- Holds a toy's tilting solar panel above its deck. Datum: the tilt axis; x forward, y up, z sideways from the bracket's mid-plane; mm.
- Deck socket: slot 5.65 x 3.1, x = -6.2 to -0.6, mouth at y = -13.2. In its upper 3 mm two crush ribs on each long side leave 2.95 between them, to grip the bracket's thickness. The deck's underside is at y = -21.6. A child pushes the bracket in, and it mustn't pull out in play.
- The panel's tray brings a 5 mm split pin along the axis. Its shoulder is at z = -4.4, it is 6.5 to the barb and 7.7 to the tip.
- The tray can slide only 5.6 sideways before it meets the bracket, so the pin can't be fed in straight.
- Behind x = -4.6 the tray's underside is at y = -2.
- Tilt: 0 to 60 degrees, with a stop at each end. At 60, a chin on the tray points 125 degrees below +x, 6.2 from the axis.
- Load: 9 g, 22 behind the axis. Setting torque about 7 mN m.
- 100,000 pieces yearly.

The awkward part is getting the pin in: it is 7.7 mm long and the tray moves only 5.6. I cut a notch 2.1 mm deep into one end of the eye. The pin's tip is laid in there from the side and then pushed home.

The eye is 8.2 mm in diameter and 6.7 mm long. The barb snaps into a shallow recess at its end.

Below it the bracket is a flat ABS frame, 3 mm thick, parted through its middle plane so that it moulds without slides. Two posts carry the eye. A bent stay rises behind them to y = -2, where the level tray comes to rest on it. A dog beside the eye meets the chin at 60 degrees.

The foot fills the slot's upper 3 mm. Next to it hangs a hook, 1.1 mm thick, that catches 0.2 mm below the deck. Its free length is only 5.6 mm, so it strains by about 2.5 % going in. Repeated building has to prove that.

CAD program (build123d, mm):

```python
"""Bracket. Origin where the eye's axis, z, meets the middle of the frame; y is up in the product."""

import math
from build123d import *

WALL, THIN_WALL, RIB_T = 1.4, 1.2, 1
DRAFT = 1
CORE_DRAFT = 0.6  # bosses, ribs and slots
PLAY = 0.2
SLIP = 0.1
LEAD_IN = 0.3
SEAT_L = 3
HOOK_BARB = 0.5
BARB_LAND = 0.3
LINE_DEEP = 0.4
EQUATOR = 35
DECK_Z = 8  # the deck's top, above the level EQUATOR; that level and HINGE_Z are heights above the table
SOCKET_X = (15.4, 23.4)
SOCKET_Y = (12.9, 18.3)
SOCKET_H = 7
HINGE_X = 22.8
HINGE_Z = 63.2
TILT_MOST = 60
EYE_D, EYE_Y, EYE_RECESS_D = 8.2, (13.2, 19.9), 6.4
TILT_PIN_D = 5
ENTRY_ANGLE, ENTRY_L = 160, 2.1  # the pin's tip is laid into a notch in the eye's far end, and then pushed home
TRAY_EAR_D = 6.4
TRAY_Z = (-2, 2.2)
CHIN_R, CHIN_ANGLE, DOG_X, DOG_L = 6.2, -65, (-5.8, -2.6), 2.4  # end stop: a chin under the tray's ear meets a dog on the bracket
BRACKET_Y = sum(SOCKET_Y) / 2
BRACKET_T, TENON_L, TENON_LEAD, BRACKET_SOLE = 3, 6, 0.4, 1.6
TENON_ARM_T = 1.1  # its hook catches under the deck
BRACKET_POSTS = [(-3.6, -0.8), (0.6, 2.2)]
BRACKET_FOOT = EQUATOR + DECK_Z + SOCKET_H - HINGE_Z
BRACKET_STAY = [(-7.4, BRACKET_FOOT + 1), (-10.6, -6.6), (-6.6, TRAY_Z[0]), (-3, TRAY_Z[0]), (-3, -4), (-5.8, -4), (-8.4, -6.8), (-5.4, BRACKET_FOOT + 1)]


def polar(radius, angle, about=(0, 0)):
    return (about[0] + radius * math.cos(math.radians(angle)), about[1] + radius * math.sin(math.radians(angle)))


def outline(points):
    """A polygon; a third number rounds that corner."""
    with BuildSketch() as sketch:
        Polygon(*[p[:2] for p in points], align=None)
        for x, y, radius in (p for p in points if len(p) == 3):
            fillet(sketch.vertices().sort_by_distance((x, y, 0))[0], radius)
    return sketch.sketch


def field(xs, ys, radius=0):
    """A rectangle between two values of x and two of y."""
    return outline([(xs[i], ys[j], radius)[:3 if radius else 2] for i, j in ((0, 0), (1, 0), (1, 1), (0, 1))])


def patch(at, size, angle=0):
    """A rectangle about a point."""
    with BuildSketch() as sketch:
        with Locations(at):
            Rectangle(*size, rotation=angle)
    return sketch.sketch


def disc(at, diameter):
    with BuildSketch() as sketch:
        with Locations(at):
            Circle(diameter / 2)
    return sketch.sketch


def drafted(shape, z0, z1, angle=DRAFT, edge=0):
    """The outline at z0, drawn to z1 and narrowing by the draft angle; edge rounds the far end."""
    way = 1 if z1 > z0 else -1
    with BuildPart() as prism:
        extrude(Pos(0, 0, z0) * shape, amount=abs(z1 - z0), dir=(0, 0, way))
        if angle:
            draft([f for f in prism.faces() if abs(f.normal_at().Z) < 0.5], Plane((0, 0, z0), z_dir=(0, 0, way)), angle)
        if edge:
            fillet(prism.edges().group_by(Axis.Z)[-1 if way > 0 else 0], edge)
    return prism.part


def straight(shape, z0, z1):
    return drafted(shape, z0, z1, 0)


def turned(profile, at=(0, 0)):
    """A body of revolution about an upright axis, from (radius, z) corners."""
    with BuildPart() as body:
        revolve(Plane.XZ * outline(profile), Axis.Z)
    return Pos(*at) * body.part


def bore(at, diameter, z0, z1, lead=LEAD_IN, seat=SEAT_L):
    """A hole from its chamfered mouth at z0 to z1. A deep one is straight only over its seat, at the far end, and has draft elsewhere."""
    r, way = diameter / 2, math.copysign(1, z1 - z0)
    rest = max(abs(z1 - z0) - seat, 0)
    taper = rest * math.tan(math.radians(CORE_DRAFT))
    if rest < 0.5:
        wall = [(r + lead, z0), (r, z0 + way * lead), (r, z1)]
    else:
        wall = [(r + taper + lead, z0), (r + taper, z0 + way * lead), (r, z1 - way * seat), (r, z1)]
    return turned([(0, z0), *wall, (0, z1)], at)


rear, front = (x - HINGE_X for x in SOCKET_X)
near, far = (BRACKET_Y - y for y in EYE_Y)
half, tip, dog_top = BRACKET_T / 2, BRACKET_FOOT - TENON_L, TRAY_Z[0] - PLAY
dog = [*[polar(r, CHIN_ANGLE - TILT_MOST) for r in (TRAY_EAR_D / 2 + PLAY, CHIN_R)], (DOG_X[0], dog_top - WALL), *[(x, dog_top) for x in DOG_X]]
back, catch = rear + THIN_WALL, BRACKET_FOOT - SOCKET_H - WALL - PLAY
arm = back + TENON_ARM_T
with BuildSketch() as frame:
    add(field((arm + RIB_T, front - THIN_WALL), (tip, BRACKET_FOOT)))
    chamfer(frame.vertices().group_by(Axis.Y)[0], TENON_LEAD)
    add(field((back, front - THIN_WALL), (BRACKET_FOOT - SEAT_L, BRACKET_FOOT)))
    add(outline([(back, BRACKET_FOOT), (back, catch), (back - HOOK_BARB, catch), (back - HOOK_BARB, catch - BARB_LAND), (back + PLAY, catch - WALL), (arm, catch - WALL), (arm, BRACKET_FOOT)]))
    add(field((rear, BRACKET_POSTS[-1][1]), (BRACKET_FOOT, BRACKET_FOOT + BRACKET_SOLE)))
    for xs in BRACKET_POSTS:
        add(field(xs, (BRACKET_FOOT, -EYE_D / 4)))
    add(outline(BRACKET_STAY))
with BuildPart() as bracket:
    extrude(frame.sketch, amount=half, both=True)
    for end in (near, far):
        add(drafted(disc((0, 0), EYE_D), 0, end, CORE_DRAFT))
    add(bore((0, 0), TILT_PIN_D, far, near), mode=Mode.SUBTRACT)
    add(straight(disc((0, 0), EYE_RECESS_D), near, near - LINE_DEEP), mode=Mode.SUBTRACT)
    add(straight(patch(polar(EYE_D / 2, ENTRY_ANGLE), (EYE_D, TILT_PIN_D + SLIP), ENTRY_ANGLE), far, far + ENTRY_L), mode=Mode.SUBTRACT)
    add(drafted(outline(dog), 0, far - DOG_L, CORE_DRAFT))

result = bracket.part
```
